Please design a cutting blade for small pointed scissors, 300,000 a year. Datum: pivot axis at the inner face; tip toward −x, edge toward +y; mm.

- Tip at x = −52.
- Pivot pin 4.2 across. Its 6.3 head runs 1.52 above the inner face, with 0.01–0.03 end play.
- Closed, the opposing blade's back passes (−52, 0.55), (−24, 4), (3.8, 6.4) and must cover your edge. Its edge passes (−52, −0.3), (−28, −3.1), (−3, −5.2); your back must cover that.
- Edges must cross at the tips and press together where they meet.
- A plastic grip, moulded on, fills x = 23 to 47, y = 1.8 to 9.5, and 2.7 either side of the inner face. Leave it 1.2 of cover. The grip's nose slants forward over the blade, from (22.6, 1.2) to (14.1, 7.2).

Fingers load the grip with up to 100 N across the blade at x = 60.8. Expect dishwashers and 121 °C steam. Our grinder's edge angle stops at 60°; our presses can't bend up to a point.

The edge must stay sharp through wet heat, so I use stainless steel 420, blanked soft, hardened, then ground. Thickness is 1.50 ± 0.005 mm, which gives the end play under the pin's head. The pivot hole is 4.3 mm.

The edge is one arc through (−52, 0.3), (−28, 3.1) and (−3, 5.2). It lies 0.25 to 0.7 mm inside the opposing back and crosses the other edge by 0.6 mm at the tip. The bevel is 60°, cut through 0.4 mm of stock.

To press the edges together, the blade gets a rolled bow of 3000 mm radius, 0.52 mm at the tip. It is drawn flat, as sprung when closed. The outer taper to 1.2 mm starts at x = −4, clear of the pin's head.

The tang ends at x = 42, with two notches that fill with plastic. At the first notch, 3.5 mm of steel sees at most 100 × 28.8 / 3.07 = 940 MPa, which the hardened steel bears.

The model, in CadQuery:

```python
"""Front blade."""

import math
import cadquery as cq

TIP_X = -52
BLADE_T = 1.5
TIP_T, TAPER_X = 1.2, -4  # the outer face tapers from here to the tip
POINT_T, POINT_ANGLE, POINT_R = 0.4, 20, 0.3  # facet at the point
EDGE_ANGLE = 60
EDGE = [(TIP_X, 0.3), (-28, 3.1), (-3, 5.2)]  # one arc, as ground; with the scissors closed, the edges have crossed by 0.6 at the tips
EDGE_STOCK = 0.4  # the blank is so much wider: the wheel grinds through its sheared side to a sharp edge
FLANK = [(6, 5.5), (16, 6.2)]  # behind the pivot the blank lies inside the wheel's path, and keeps a blunt land for the finger
RUN_ON, RUN_OUT = 17, (19, 8.9)  # the bevel runs straight on to the handle's nose, and out in the wheel's rounded corner
OVERRUN = 2  # of the edge wheel, past the tip
HEEL, THROAT, HEEL_R = (3.8, -6.4), (19.8, 2.9), 8
BACK = [(TIP_X, -0.55), (-24, -4), HEEL]
TANG_X, TANG_R, ROOT_R = 42, 1, 4
TANG = [(19, 8), (TANG_X, 7.8), (TANG_X, 3.8)]  # widest at its root, where the hand bends it most
NOTCHES, NOTCH_R = [(32, 8.4), (37, 3)], 1.5  # they key the tang into the plastic
FRONT_HOLE = 4.3


def blade_outline():
    """The blank, with its stock along the cutting edge."""
    stock = [(x, y + EDGE_STOCK) for x, y in EDGE]
    outline = (
        cq.Workplane("XY")
        .moveTo(*stock[0])
        .threePointArc(*stock[1:])
        .polyline([*FLANK, *TANG, THROAT, HEEL], includeCurrent=True)
        .threePointArc(BACK[1], BACK[0])
        .close()
        .val()
    )
    near = cq.selectors.NearestToPointSelector
    tang = cq.selectors.BoxSelector((NOTCHES[0][0] - NOTCH_R, -20, -1), (TANG_X + 1, 20, 1))
    return (
        cq.Sketch()
        .face(outline)
        .vertices(near(HEEL) + near(THROAT))
        .fillet(HEEL_R)
        .reset()
        .vertices(near(stock[-1]) + near(FLANK[0]) + near(FLANK[1]) + near(TANG[0]))
        .fillet(ROOT_R)
        .reset()
        .vertices("<X")
        .fillet(POINT_R)
        .reset()
        .push(NOTCHES)
        .circle(NOTCH_R, mode="s")
        .reset()
        .vertices(tang)
        .fillet(TANG_R)
        .reset()
    )


def bevel_path():
    """The bevel follows the edge from beyond the tip to the pivot, runs straight on, and runs out under the handle's nose."""
    first, middle, last = [cq.Vector(x, y, 0) for x, y in EDGE]
    edge = cq.Edge.makeThreePointArc(first, middle, last)
    sharp = cq.Edge.makeThreePointArc(edge.positionAt(-OVERRUN / edge.Length()), middle, last)
    direction = sharp.tangentAt(1)
    nose = last + direction * RUN_ON
    straight = cq.Edge.makeLine(last, nose)
    run_out = cq.Edge.makeTangentArc(nose, direction, cq.Vector(*RUN_OUT, 0))
    return cq.Wire.assembleEdges([sharp, straight, run_out])


# drawn flat: in the closed pair, the rivet springs its bow straight within 0.02
edge = bevel_path()
point = (BLADE_T - POINT_T) / math.tan(math.radians(POINT_ANGLE))
bevel = BLADE_T / math.tan(math.radians(EDGE_ANGLE))

part = (
    cq.Workplane("XY")
    .placeSketch(blade_outline())
    .extrude(BLADE_T)
    .faces(">Z")
    .workplane(origin=(0, 0, 0))
    .hole(FRONT_HOLE)
)

# taper and point
taper = (
    cq.Workplane("XZ")
    .polyline([(TIP_X, BLADE_T), (TIP_X, TIP_T), (TAPER_X, BLADE_T)])
    .close()
    .extrude(-TIP_X, both=True)
)
facet = (
    cq.Workplane("XZ")
    .polyline([(TIP_X, BLADE_T), (TIP_X, POINT_T), (TIP_X + point, BLADE_T)])
    .close()
    .extrude(-TIP_X, both=True)
)

# bevel of the cutting edge
along = edge.tangentAt(0)
wheel = (
    cq.Workplane(cq.Plane(edge.startPoint(), cq.Vector(0, 0, 1).cross(along), along))
    .polyline([(bevel, -BLADE_T), (bevel, 2 * BLADE_T), (-2 * bevel, 2 * BLADE_T)])
    .close()
    .sweep(edge, transition="transformed")
)

result = part.cut(taper).cut(facet).cut(wheel)
```
